- Shuts a jaw's pivot pin into the body of a small gripper, so that it can't creep out of the front.
- The body has an M4.5 × 0.5 thread, 3.6 mm deep from its front face.
- The 4 mm pin ends 2.8 mm below that face, and the plug is tightened on it with 0.2 N m.
- Nothing may stand out of the face, which can lie against a bracket.
- The jaw's load and friction go into the pin's seats, not into this part.
- A depot must be able to take it out with a common hand tool, after months among grease and plastic chips.
- 4,000 a year.

Only the tightening torque loads this part, so free-cutting steel is enough. It is turned and threaded from bright bar, and nickel plated against rust.

There is 2.8 mm between the face and the pin. A length of 2.5 mm leaves the plug 0.3 mm below the face and still gives about four turns of the 0.5 mm thread. A head would stand out, so the plug is threaded over its whole length.

A straight slot, 1 mm wide and 1 mm deep, takes an ordinary screwdriver and is easy to scrape clean. It leaves 1.5 mm of solid metal under it. The tip has a 0.4 mm chamfer to start the fine thread, and the outer end a 0.2 mm one.

The part in CadQuery (millimetres):

```python
"""Pivot plug. Its tip, on z = 0, is screwed down on the end of the pivot pin."""

import cadquery as cq

PLUG_D = 4.5
PLUG_BREAK = 0.2
DRIVER_SLOT_W = 1
DRIVER_SLOT_L = 1
PLUG_L = 2.5
THREAD_LEAD = 0.4

plug = (
    cq.Workplane("XY")
    .circle(PLUG_D / 2)
    .extrude(PLUG_L)
    .faces("<Z")
    .edges()
    .chamfer(THREAD_LEAD)
    .faces(">Z")
    .edges()
    .chamfer(PLUG_BREAK)
    .faces(">Z")
    .workplane(origin=(0, 0, PLUG_L))
    .rect(2 * PLUG_D, DRIVER_SLOT_W)
    .cutBlind(-DRIVER_SLOT_L)
)

result = plug
```
